Two of these wheels, one on each side, push and steer a floating pool skimmer. Distances run outward from the hull's side, along the shaft.
- Shaft: 6 mm steel, ending at 14 mm. A flat, 2.4 mm from the axis, starts at 4.9 mm. A tapped M3 hole crosses it at 10.3 mm.
- A ring nut, 38 mm across, fills the first 4 mm. It leans 1 degree with the hull's side, so its upper edge reaches 4.3 mm.
- Water stands 20 mm below the shaft.
- Free radius 47 mm near the hull; overhead it closes to 38 mm at 47 mm out. A bumper shuts off the outer end, so the wheel can only come on and off from below.
- 0.08 N of thrust at 170 rpm, both ways; 0.20 N m in a jam.
- The owner removes it with one screwdriver.
- Chlorine, salt, sun.
- 40,000 a year.

The wheel can't slide on endways, so it has a slot instead of a bore. It is pushed up from below until the slot's end meets the shaft's flat. One M3 screw, also from below, holds it there, and the flat carries the torque.

Eight blades, 2.5 mm thick at the root, reach to 40 mm radius, which puts 20 mm of blade in the water. They are 41.5 mm wide. Their outer corners are rounded to 9 mm, since square ones would touch the cover overhead.

All blades stand on one 58 mm disc, 2 mm thick, which starts 0.9 mm clear of the ring nut's upper edge. Four have webs to the hub. The others are left free, because slot and screw need the space between them.

PP stands chlorine and gives when a twig jams. Plain PP turns brittle in the sun, so the grade must be UV-stabilised. It is injection moulded; the blades draw along the shaft, and one slide forms the screw's hole.

The model, in FreeCAD:

```python
"""Paddle wheel. Its axis is z, pointing away from the hull, whose side is at z = 3. The slot opens toward -y, which is up as the wheel goes on."""

import math
import FreeCAD as App
import Part
from FreeCAD import Vector

THIN = 2.0  # the disc
DRAFT, PIN_DRAFT = 1.0, 0.6
AFT = Vector(0, 1, 0)
UP = Vector(0, 0, 1)
PADDLE_R, PADDLE_WIDE, PADDLE_BLADES = 40, 41.5, 8
PADDLE_CORNER, BLADE_HEEL = 9, 1.8
BLADE_THICK, BLADE_INNER, PADDLE_DISC_D = 2.5, 15, 58
BLADE_STEP = 360 / PADDLE_BLADES
SHAFT_D = 5.99
SHAFT_END = 17
HUB_START, HUB_FLOOR = 8.2, SHAFT_END + 1.6
SHAFT_FLAT = 2.4
CROSS_Z = 13.3
HUB_SEAT = 5.4
HUB_BORE = 6.4


def outline(points):
    """A closed wire through points."""
    return Part.makePolygon([*points, points[0]])


def oblong(x0, x1, y0, y1, z, radius=0):
    """A rectangular wire at z, its corners rounded by the radius."""
    if not radius:
        return outline([Vector(x0, y0, z), Vector(x1, y0, z), Vector(x1, y1, z), Vector(x0, y1, z)])
    r = radius
    return Part.Wire([
        Part.makeLine(Vector(x0 + r, y0, z), Vector(x1 - r, y0, z)),
        Part.makeCircle(r, Vector(x1 - r, y0 + r, z), UP, 270, 360),
        Part.makeLine(Vector(x1, y0 + r, z), Vector(x1, y1 - r, z)),
        Part.makeCircle(r, Vector(x1 - r, y1 - r, z), UP, 0, 90),
        Part.makeLine(Vector(x1 - r, y1, z), Vector(x0 + r, y1, z)),
        Part.makeCircle(r, Vector(x0 + r, y1 - r, z), UP, 90, 180),
        Part.makeLine(Vector(x0, y1 - r, z), Vector(x0, y0 + r, z)),
        Part.makeCircle(r, Vector(x0 + r, y0 + r, z), UP, 180, 270),
    ])


def drafted(x0, x1, y0, y1, z0, z1, angle=DRAFT, radius=0):
    """The oblong at z0, drawn up to z1 and narrowing by the angle on the way."""
    by = (z1 - z0) * math.tan(math.radians(angle))
    foot = oblong(x0, x1, y0, y1, z0, radius)
    top = oblong(x0 + by, x1 - by, y0 + by, y1 - by, z1, radius - by if radius else 0)
    return Part.makeLoft([foot, top], True, True)


def along_x(corners, x0, x1):
    """A profile given in (y, z), run from x0 to x1."""
    face = Part.Face(outline([Vector(x0, y, z) for y, z in corners]))
    return face.extrude(Vector(x1 - x0, 0, 0))


def rounded(solid, corner, radius):
    """The solid with its edge along x rounded, whose middle is at corner (y, z)."""
    middle = Vector(0, *corner)
    return solid.makeFillet(radius, [e for e in solid.Edges if e.CenterOfMass.distanceToPoint(middle) < 1e-3])


def hub_screw_hole():
    """The hole and the seat for a hub's screw, along y."""
    high = 32 - HUB_SEAT
    hole = Part.makeCylinder(3.3 / 2, HUB_SEAT, Vector(0, 1, CROSS_Z), AFT)
    seat = Part.makeCone(HUB_BORE / 2, HUB_BORE / 2 + high * math.tan(math.radians(PIN_DRAFT)), high, Vector(0, HUB_SEAT, CROSS_Z), AFT)
    return hole.fuse(seat)


def slot_plan(z, by):
    """The slot's outline at z, grown by an offset with sharp corners."""
    half = SHAFT_D / 2 + 0.05
    shift = by * math.tan(math.atan2(0.5, BLADE_INNER - SHAFT_D) / 2)
    right = [
        (half + by, SHAFT_FLAT + by),
        (half + by, -SHAFT_D + shift),
        (half + 0.5 + by, -BLADE_INNER + shift),
        (half + 0.5 + by, -PADDLE_DISC_D / 2 - 1 - by),
    ]
    return outline([Vector(x, y, z) for x, y in right] + [Vector(-x, y, z) for x, y in reversed(right)])


def paddle_slot():
    """The slot that a paddle wheel goes onto its shaft by, from below; its end lies on the flat."""
    z0, z1 = SHAFT_END + 0.3, HUB_START - 1
    by = (z0 - z1) * math.tan(math.radians(0.55))
    return Part.makeLoft([slot_plan(z1, by), slot_plan(z0, 0)], True, True)


root, end, inner, cheek = HUB_START + THIN, HUB_START + PADDLE_WIDE, BLADE_INNER, SHAFT_D / 2 + 2.4

profile = along_x([(0, HUB_START), (PADDLE_R, HUB_START), (PADDLE_R - 0.5, end), (0, end)], -5, 5)
profile = rounded(profile, (PADDLE_R, HUB_START), BLADE_HEEL)
profile = rounded(profile, (PADDLE_R - 0.5, end), PADDLE_CORNER)
blade = drafted(-BLADE_THICK / 2, BLADE_THICK / 2, inner, PADDLE_R + 1, HUB_START, end, 0.6).common(profile)

disc = Part.makeCylinder(PADDLE_DISC_D / 2, root - HUB_START, Vector(0, 0, HUB_START))
hub = drafted(-cheek, cheek, -cheek, HUB_SEAT + 0.2, HUB_START, HUB_FLOOR + 0.7, radius=2)
gusset = along_x([(4, HUB_START + 1), (inner + 2, HUB_START + 1), (inner + 2, HUB_FLOOR + 8), (4, HUB_FLOOR - 1.5)], -5, 5)
web = gusset.common(drafted(-1.1, 1.1, 0, 20, HUB_START, end, 0.6))

# the slot and the screw lie between blades, whose webs are left out
blades = [blade.rotated(Vector(), UP, (k + 0.5) * BLADE_STEP) for k in range(PADDLE_BLADES)]
webs = [web.rotated(Vector(), UP, (k + 0.5) * BLADE_STEP) for k in range(PADDLE_BLADES) if k % (PADDLE_BLADES // 2) in (1, 2)]
wheel = disc.multiFuse([hub, *blades, *webs]).removeSplitter()
wheel = wheel.cut(paddle_slot()).cut(hub_screw_hole())

result = wheel.removeSplitter()
Part.show(result)
```
